The head of a truck's steering handle needs a front cover, which meets a rear cover in the handle's mid-plane. Heights are from the throttle shaft's axis, an 8 mm shaft that passes out on both sides. Inside are the throttle module, 38 mm wide and 34 mm deep, from -35 to +11 mm, and a sleeve on the arm, 52 mm square, from -153 to -101 mm. The arm itself, a 45 mm square tube, leaves through the bottom. The grip's web, 24 mm thick, leaves sideways between -144 and -60 mm. Thumb paddles start 27 mm either side of the middle. A pad slides down over the top, which may be 31 mm deep at most from the mid-plane and end no higher than +13 mm. A 12 mm horn button faces forward at -15 mm. Hands and knocks are the only loads; 150 a year, indoors.

At 150 a year a mould for this hollow shape, with openings on every side, would not pay. It is printed in PA12 powder and painted.

The shell is 31 mm deep, the most that the pad allows, with 2.5 mm of wall in front and 3 mm round the edge. That leaves 28.5 mm inside, enough for the sleeve's half of 26 mm.

The top is 50 mm wide. It clears each thumb paddle by 2 mm and still holds the 38 mm module. It ends at +13 mm, where 3 mm of wall would reach down to +10 mm, into the module; so the top is open over the module, 38.4 mm wide, under the pad. Lower down the outline spreads to 146 mm, to cover the root of the grip.

The sides are cut away 12 mm deep over the web's height, with 0.3 mm of play above and below, so that front and rear covers close round it. The web's edges are rounded by 10 mm, which leaves a gap of about 4 mm in each corner of the cuts.

Four round columns, 10 mm thick, stand inside with 2.8 mm pilot holes for tapping screws from the rear. No screw shows in front. The horn has a 12.3 mm hole.

The part in build123d (millimetres):

```python
"""Head front. The throttle shaft's axis lies at x = 0, z = GRIP_Z; the mid-plane is x = 0, and the front faces -x."""

from build123d import *

X, Y, Z = Vector(1, 0, 0), Vector(0, 1, 0), Vector(0, 0, 1)
SIDES = (-1, 1)
SIDE, FRONT = Plane.XZ, Plane.YZ
CUT, KEEP = Mode.SUBTRACT, Mode.INTERSECT
ON_BASE, FROM_TOP = (Align.CENTER, Align.CENTER, Align.MIN), (Align.CENTER, Align.CENTER, Align.MAX)
COVER_WALL = 3
TUBE = 45
TUBE_TO = 290
HEAD_EDGE = [(28, 228, 0), (75, 247, 3), (42, 284, 70), (25, 335, 90), (25, 400, 4)]
HEAD_HALF = 31
WEB_LOW = 243
WEB_TOP = 327
GRIP_Z = 387
GRIP_D = 24
HEAD_LIP = 60  # under the web the covers' wall ends that far from the middle, before it runs out to a feather edge
HEAD_SCREWS = [(s * y, z) for y, z in ((46, 258), (15, 336)) for s in SIDES]
HORN_Z = 372
BUTTON_HOLE = 12.3


def frame(origin, z=Z, x=None):
    """A place whose z axis points that way."""
    return Location(Plane(origin=origin, z_dir=z, x_dir=x or (Y if abs(Vector(z).X) > 0.9 else X)))


def spots(points, level, plane=Plane.XY, out=1):
    """Places on a face at that level of the plane; their z axes point out of it."""
    return [frame(plane.from_local_coords((u, v, level)), plane.z_dir * out, plane.x_dir) for u, v in points]


def both_sides(half):
    """The corners of a symmetric outline from those of its right half, listed upward."""
    return [*half, *((-p[0], *p[1:]) for p in reversed(half))]


def outline(*corners):
    """A polygon; a corner (x, y, r) is rounded."""
    with BuildSketch() as sketch:
        Polygon(*[c[:2] for c in corners], align=None)
        for c in corners:
            if len(c) > 2 and c[2]:
                fillet(sketch.vertices().sort_by_distance((c[0], c[1], 0))[0], c[2])
    return sketch.sketch


def prism(sketch, low, high, plane=Plane.XY, mode=Mode.ADD):
    extrude(plane.offset(low) * sketch, amount=high - low, dir=plane.z_dir, mode=mode)


def block(x0, x1, y0, y1, z0, z1, mode=Mode.ADD):
    with Locations((x0, y0, z0)):
        Box(x1 - x0, y1 - y0, z1 - z0, align=Align.MIN, mode=mode)


def rounds(points, d, low, high, plane=Plane.XY, mode=Mode.ADD):
    with Locations(*spots(points, low, plane)):
        Cylinder(d / 2, high - low, align=ON_BASE, mode=mode)


def drill(places, d, depth):
    with Locations(*places):
        Cylinder(d / 2, depth, align=FROM_TOP, mode=CUT)


def head_outline(inset=0):
    with BuildSketch() as sketch:
        add(outline(*both_sides(HEAD_EDGE)))
        if inset:
            offset(amount=-inset, kind=Kind.INTERSECTION)
    return sketch.sketch


HEAD_WALL = 2.5
WEB_HALF = GRIP_D / 2
CRADLE_ENDS = (234, TUBE_TO - 4)


def head_cover(s, wing):
    """The cover on that side of the grip; its wings stand that far from the middle."""
    span = lambda a, b: sorted((s * a, s * b))
    plan = lambda t: outline((0, -90), (s * (wing - t), -90), (s * (HEAD_HALF - t), -30), (s * (HEAD_HALF - t), 30), (s * (wing - t), 90), (0, 90))
    w = TUBE / 2
    with BuildPart() as hollow:
        prism(head_outline(3), *span(0, HEAD_HALF), FRONT)
        prism(plan(HEAD_WALL), 200, 420, mode=KEEP)
        rounds(HEAD_SCREWS, 10, *span(0, HEAD_HALF), FRONT, CUT)
    with BuildPart() as part:
        prism(head_outline(), *span(0, HEAD_HALF), FRONT)
        chamfer(part.faces().sort_by(Axis.X)[-1 if s > 0 else 0].edges(), 1.5)
        prism(plan(0), 200, 420, mode=KEEP)
        add(hollow.part, mode=CUT)
        block(*span(0, WEB_HALF), -90, 90, WEB_LOW - 0.3, WEB_TOP + 0.3, CUT)
        for side in SIDES:
            block(*span(0, WEB_HALF), *sorted((side * HEAD_LIP, side * 90)), HEAD_EDGE[0][1], WEB_LOW, CUT)
        block(*span(0, w + 0.8), -w - 0.5, w + 0.5, 220, CRADLE_ENDS[0] - 1, CUT)
        block(*span(0, HEAD_HALF - 3), -19.2, 19.2, 390, 410, CUT)
        rounds([(0, GRIP_Z)], 9, -30, 30, SIDE, CUT)
    return part.part


with BuildPart() as part:
    add(head_cover(-1, HEAD_HALF - 3))
    drill(spots(HEAD_SCREWS, 0, FRONT), 2.8, HEAD_HALF - 6)
    drill(spots([(0, HORN_Z)], -HEAD_HALF, FRONT, -1), BUTTON_HOLE, COVER_WALL)

result = part.part
```
